A vibrating hopper throws parts evenly only if its counterweight's centre of mass lies far enough back and up. Add the missing mass behind it: at least 1.25 kg, with its own centre at least 35 mm behind the datum and 28 mm above it.

Datum: the lower edge of the counterweight's upright rear face, on the middle plane.
- The face is 49 mm wide and 14.2 mm high, with M6 threads 12 mm deep at ±12 mm, 7.2 mm up.
- From the face's top edge a leaf spring rises, leaning back 16° from upright. Its clamps and screw heads stand 7.8 mm out, and it moves 0.5 mm.
- The trough's underside is 79 mm up. A fixed beam lies 10 mm below. Stay within 70 mm of the face.

Everything shakes at 57 Hz, with up to 90 N on this piece. 200 a year.

The space is small for the mass, so density decides: the same shape in aluminium would weigh only 0.5 kg. Mild steel bar gives 1.4 kg, and it is milled and blackened.

In side view the piece is a block on a foot. The foot, 14.2 mm high, passes under the leaning spring to the counterweight's face. Behind the spring the block rises to 73 mm, 6 mm below the trough, and it ends 67.6 mm back. Its front leans with the spring, 11 mm from the leaf's seat, which leaves about 3 mm to the screw heads. Its centre lies about 41 mm back and 34 mm up.

A 10 mm radius joins foot and block, where the shaking bends the piece. It comes within 1.9 mm of the spring's lower screw heads, which sit on the counterweight and so move with the piece.

Two M6 x 40 screws go in from the rear, through counterbores 37.6 mm deep. They clamp 30 mm of steel and enter 10 mm of thread. So long a shank stretches more when tightened and keeps its grip under vibration.

The model, in CadQuery:

```python
"""Tail weight. Its foot is screwed to the counterweight under the rear leaf, which is the brief's leaf spring; a parallel front leaf stands LEAF_SPAN ahead of it.

Drawn in its place in the hopper: x across, y to the rear, z up. The brief's datum lies at x = 0, y = TAIL_Y (406.4), z = WEIGHT_Z[0] (60.8).
"""

import math
import cadquery as cq

CLEAR = {2.5: 2.9, 3: 3.4, 4: 4.5, 5: 5.5, 6: 6.6, 8: 9}
COUNTERBORE = {3: 6, 4: 8, 5: 10, 6: 11, 8: 14}
BEAM = (76.2, 50.8)
BUFFER = (10, 10)
WEIGHT_W, WEIGHT_Z = 49, (BEAM[1] + BUFFER[1], 90)
LEAN, LEAF_Y, LEAF_SPAN = 16, 204, 205  # the front leaf's seat passes LEAF_Y at the height of its lower screws
LEAF_SCREW_Z = (84, 133)
TAIL_END, TAIL_Z, TAIL_GAP, TAIL_R = 474, (75, 134), 11, 10  # its foot ends at the first height, and it stands this far off the leaf's seat
TAIL_SCREWS, TAIL_GRIP = [(s * 12, 68) for s in (-1, 1)], 30
FACE_REAR = cq.Plane(origin=(0, TAIL_END, 0), xDir=(-1, 0, 0), normal=(0, 1, 0))


def seat_y(z):
    """Where the front leaf's seat lies at a height."""
    return LEAF_Y + (z - LEAF_SCREW_Z[0]) * math.tan(math.radians(LEAN))


def behind(z):
    return (seat_y(z) + LEAF_SPAN + TAIL_GAP / math.cos(math.radians(LEAN)), z)


TAIL_Y = seat_y(TAIL_Z[0]) + LEAF_SPAN  # the counterweight's upright rear face, under the leaf

low, (foot, top) = WEIGHT_Z[0], TAIL_Z
tail = (
    cq.Workplane("YZ")
    .polyline([(TAIL_Y, low), (TAIL_END, low), (TAIL_END, top), behind(top), behind(foot), (TAIL_Y, foot)])
    .close()
    .extrude(WEIGHT_W / 2, both=True)
    .edges(cq.selectors.NearestToPointSelector((0, *behind(foot))))
    .fillet(TAIL_R)
)
tail = (
    tail.copyWorkplane(cq.Workplane(FACE_REAR))
    .pushPoints(TAIL_SCREWS)
    .cboreHole(CLEAR[6], COUNTERBORE[6], TAIL_END - TAIL_Y - TAIL_GRIP)
)

result = tail
```
